Under a robot's tool plate, this part holds the hollow stem of a suction cup and connects it to the vacuum hose. Take the plate's lower face as zero, with z pointing down: the plate has an M10 thread on the axis, 12 mm long and open at both ends, with screw heads around it from 20 mm radius; the stem has an M8 thread 7 mm long and carries the cup, whose lip ends 95 mm below that thread; and the hose's fitting has an M5 thread 4 mm long with a seat 8 mm across, and must point away from a camera that begins 27 mm from the axis, and 12 mm from it below z = 22 mm. It holds 0.8 bar of vacuum, 25 N of pull and 10 N sideways at the cup. The yearly need is 3,000.

Air has to turn from the stem into the hose without leaking up through the plate's open thread. The bore therefore comes from below and stops 3 mm short of the top face, and the M10 stud above it is solid.

The stem's thread is cut 9 mm deep. The screwed-in stem ends 11 mm below the top face, and the side port lies at 5.5 mm, so the stem can't cover it.

The port gets a flat 10 mm across for the fitting's seat. That asks for a body at least 10 mm high, and it is 11 mm. Its 30 mm diameter stays clear of the screw heads and spreads the cup's side load on the plate. Below, a neck of 18 mm is enough around the M8 thread.

The thread alone would leave the port's direction to chance: the stud can come tight anywhere in its turn, and the fitting could then hit the camera or a screw head. Shim rings of 10.2 mm bore and 30 mm outside therefore go between the body and the plate, picked at assembly in steps of 0.1 mm up to 1.4 mm. On the thread's 1.5 mm pitch each step turns the port by 24°, which brings it within 12° of its place. The rings lie round the 2.5 mm relief under the stud's thread, so they cost it no hold, but the cup hangs lower by their thickness. A neck that is round all over would give a spanner no hold, so it has two flats, 16 mm across, which leave 4 mm of wall around the M8 thread.

It is round about one axis, so it is turned from 6061-T6 bar. The flats are milled, the port is milled and drilled, and the part is anodised black with the threads masked.

The part in CadQuery (millimetres):

```python
"""Stem holder. z = 0 is the plate's lower face when no shim ring is in, but z points up here, so what lies below the plate is negative."""

import cadquery as cq

PITCH = {2: 0.4, 2.5: 0.45, 3: 0.5, 4: 0.7, 5: 0.8, 6: 1.0, 8: 1.25, 10: 1.5, 12: 1.5}
TOOL_PLATE = 9
HOLDER_D, HOLDER_NECK, HOLDER, HOLDER_THREAD, HOLDER_PORT = 30, 18, 18, 10, 5.5
HOLDER_FLATS = 16  # across, for a spanner
STEM_D = 8
STEM_THREAD = 7

stud, core = HOLDER_THREAD / 2, (STEM_D - PITCH[STEM_D]) / 2
stem_holder_profile = [
    (0, -3),
    (core, -3),
    (core, STEM_THREAD + 2 - HOLDER),
    (STEM_D / 2, STEM_THREAD + 2 - HOLDER),
    (STEM_D / 2, -HOLDER),
    (HOLDER_NECK / 2 - 1.5, -HOLDER),
    (HOLDER_NECK / 2, -HOLDER + 1.5),
    (HOLDER_NECK / 2, -13),
    (HOLDER_D / 2, -11),
    (HOLDER_D / 2, -0.5),
    (HOLDER_D / 2 - 0.5, 0),
    (stud - 1, 0),
    (stud - 1, 2.5),
    (stud, 2.5),
    (stud, TOOL_PLATE),
    (stud - 1, TOOL_PLATE + 1),
    (0, TOOL_PLATE + 1),
]

holder = cq.Workplane("XZ").polyline(stem_holder_profile).close().revolve(360, (0, 0, 0), (0, 1, 0))

# hose port: spot face, thread and bore through to the core
hose_port = cq.Workplane("YZ", origin=(1 - HOLDER_D / 2, 0, -HOLDER_PORT))
holder = (
    holder.cut(hose_port.circle(5).extrude(-3))
    .cut(hose_port.circle(5 / 2).extrude(6))
    .cut(hose_port.circle((5 - PITCH[5]) / 2).extrude(HOLDER_D / 2 - 1))
)

# the neck's two flats run just into the cone above
flats = (
    cq.Workplane("XY", origin=(0, 0, -HOLDER))
    .pushPoints([(HOLDER_FLATS / 2 + 1.5, 0), (-HOLDER_FLATS / 2 - 1.5, 0)])
    .rect(3, HOLDER_NECK)
    .extrude(5.5)
)

result = holder.cut(flats)
```
